A soldering iron hangs on a vertical 12 mm shaft, and this arm joins that shaft to the slide that lifts it. Take the shaft's axis as x 0, y 0 and its shoulder as z 0. Above the shoulder the shaft is 10 mm in diameter for 30 mm, with a flat on its left side (-x), 4 mm from the axis, at z 15. The slide's face is at y 80. Two M4 screws come through it at x -6, z 24 and x 6, z 6, and two 3 mm pins stand 4 mm out of it at x 8, z 25 and x -8, z 5. The head's cover leaves 26 mm in front of the axis and 33 mm to its left. If the iron hits the work, the shaft pushes up with 126 N. The shaft must come out for service and go back at the same angle. Yearly need: 300.

The arm must repeat the shaft's height and angle after every removal, and carry 126 N at 80 mm, or 10 N m at the slide.

It is milled from 6061 as a plain bar of 24 x 30 mm. At the root 10 N m gives about 3 MPa (Z = 24 x 30² / 6), so stiffness and room for the holes set the size. The lower M4 screw sees about 0.4 kN.

The eye is reamed to 10 mm through the full 30 mm, and the shaft's shoulder stops against its underside. A 1 mm slit runs out through the nose, and an M5 screw 13 mm ahead of the axis closes it. An M4 set screw from the left meets the flat, which sets the angle and keeps the shaft if the clamp slackens.

At the back one pin enters a round hole. The other enters a slot that points at the first, so scatter in the pins' distance does not jam them.

The model, in CadQuery:

```python
"""Shaft arm. Reaches forward from the slide and grips the shaft in a split eye, with a set screw on its flat"""

import math

import cadquery as cq

BOTH = (-1, 1)
FINE = {10: 0.75}
PITCH = {3: 0.5, 4: 0.7, 5: 0.8, 6: 1, 8: 1.25, **FINE}
CLEAR = {3: 3.4, 4: 4.5, 5: 5.5, 6: 6.6}
LEAD_IN = 0.4
SLIT = 1
DOWEL_D = 3
DOWEL_L = 8
DOWEL_IN = 4
DOWEL_PLAY, DOWEL_SLIDE = 0.02, 1  # across and along the slot for the second dowel of a pair
COLUMN_Y = 410
WEB = 5
PAD = 6
BLOCK_H = 13
SADDLE_Z = PAD + BLOCK_H
SADDLE_T = 8
SADDLE_TOP = SADDLE_Z + SADDLE_T
COVER_Z = SADDLE_TOP + 1
WALL_TOP = SADDLE_TOP + 6
X_WEB_Y = COLUMN_Y + COVER_Z
PLATE_BACK = X_WEB_Y - WALL_TOP
SHAFT_Y = 293
SLIDE_FACE = PLATE_BACK - WEB - SADDLE_TOP
ARM_W, ARM_H, ARM_NOSE, ARM_PINCH = 24, 30, -19, -13
ARM_SCREWS, ARM_DOWELS = [(s * 9, s * 6) for s in BOTH], [(s * 10, -s * 8) for s in BOTH]
JOURNAL_D = 10


def drill(body, points, d, depth):
    """Holes from the workplane, along its normal."""
    return body.pushPoints(points).circle(d / 2).cutBlind(depth)


def tap(body, points, m, depth):
    """Blind threads, drilled three pitches deeper."""
    body = drill(body, points, m, depth)
    return drill(body, points, m - PITCH[m], depth + 3 * PITCH[m])


def seat_bore(body, point, d, depth):
    """A reamed hole with a lead-in."""
    body = drill(body, [point], d, depth)
    return body.pushPoints([point]).circle(d / 2 + LEAD_IN).cutBlind(LEAD_IN, taper=45)


def dowel_seats(body, points, d, depth):
    """A reamed hole for the first dowel of a pair; the second lies in a slot that points at the first, and takes up the scatter of their distance."""
    first, second = points
    body = seat_bore(body, first, d, depth)
    angle = math.degrees(math.atan2(second[1] - first[1], second[0] - first[0]))
    for width, deep, taper in ((d + DOWEL_PLAY, depth, 0), (d + DOWEL_PLAY + 2 * LEAD_IN, LEAD_IN, 45)):
        body = body.pushPoints([second]).slot2D(DOWEL_SLIDE + width, width, angle).cutBlind(deep, taper=taper)
    return body


back = SLIDE_FACE - SHAFT_Y
on_back = cq.Workplane(cq.Plane(origin=(0, back, ARM_H / 2), xDir=(0, 0, -1), normal=(0, -1, 0)))
across = cq.Workplane("YZ", origin=(0, 0, ARM_H / 2))

part = (
    cq.Workplane("XY", origin=(0, ARM_NOSE, 0))
    .box(ARM_W, back - ARM_NOSE, ARM_H, centered=(True, False, False))
    .copyWorkplane(cq.Workplane("XY"))
)
part = seat_bore(part, (0, 0), JOURNAL_D, ARM_H)
part = part.cut(
    cq.Workplane("XY", origin=(0, ARM_NOSE, 0)).box(SLIT, -ARM_NOSE, ARM_H, centered=(True, False, False))
)

part = part.copyWorkplane(across)
part = drill(part, [(ARM_PINCH, 0)], CLEAR[5], ARM_W / 2)
part = drill(part, [(ARM_PINCH, 0)], 5, -ARM_W / 2)
part = drill(part, [(0, 0)], 4, -ARM_W / 2)

part = part.copyWorkplane(on_back)
part = tap(part, ARM_SCREWS, 4, 13)
part = dowel_seats(part, ARM_DOWELS, DOWEL_D, DOWEL_L - DOWEL_IN + 1)

result = part
```
